- Job: the middle plate of a welded H column. Four such columns carry a robot gantry with a service deck.
- Neighbours, from the column's centre line: two flanges, 350 mm wide and 20 mm thick, with inner faces at +155 and −155 mm. A foot plate ends the column below and a cap plate above, 4,040 mm apart.
- Stiffening ribs are welded to both sides, about every 585 mm.
- Near the top, a cross tie of 200 × 300 mm is welded to the middle of one side, and below it two diagonal braces of 100 × 100 mm.
- Load: up to 50 kN down the column, with jerks from the robots.
- Indoors, in welding fume; painted with the finished leg.
- 240 a year.

The neighbours fix the length at 4,040 mm and the width at 310 mm. What remains is the thickness, and strength hardly matters: if the web carried all 50 kN alone, it would see 50,000 / (310 × 12) = 13 MPa.

Slenderness is the better guide. At 12 mm the free width is 310 / 12 = 26 times the thickness, which keeps an S355 web compact without counting on the ribs. It also gives the tie and the ribs solid metal to weld to.

I use S355, like any welded frame of this kind. The plate is a wide flat bought at its finished width, so two saw cuts make it. It has no holes or cut-outs, since every neighbour is welded on.

CAD program (build123d, mm):

```python
"""Column web, drawn lying down: x runs up the column, y across to the flanges, and the column's centre line lies at z = 6."""

from build123d import *

H_SIZE, H_FLANGE, H_WEB = 350, 20, 12  # welded H section of beams and columns
H_CLEAR = H_SIZE - 2 * H_FLANGE
BEAM_Z = 4100
PLATE_T = 30
COLUMN_L = BEAM_Z - 2 * PLATE_T


def holes(d, points):
    with Locations(*points):
        Circle(d / 2, mode=Mode.SUBTRACT)


w = COLUMN_L
h = H_CLEAR
t = H_WEB
d = 0
points = ()

with BuildPart() as plate:
    with BuildSketch():
        Rectangle(w, h)
        if points:
            holes(d, points)
    extrude(amount=t)

result = plate.part
```
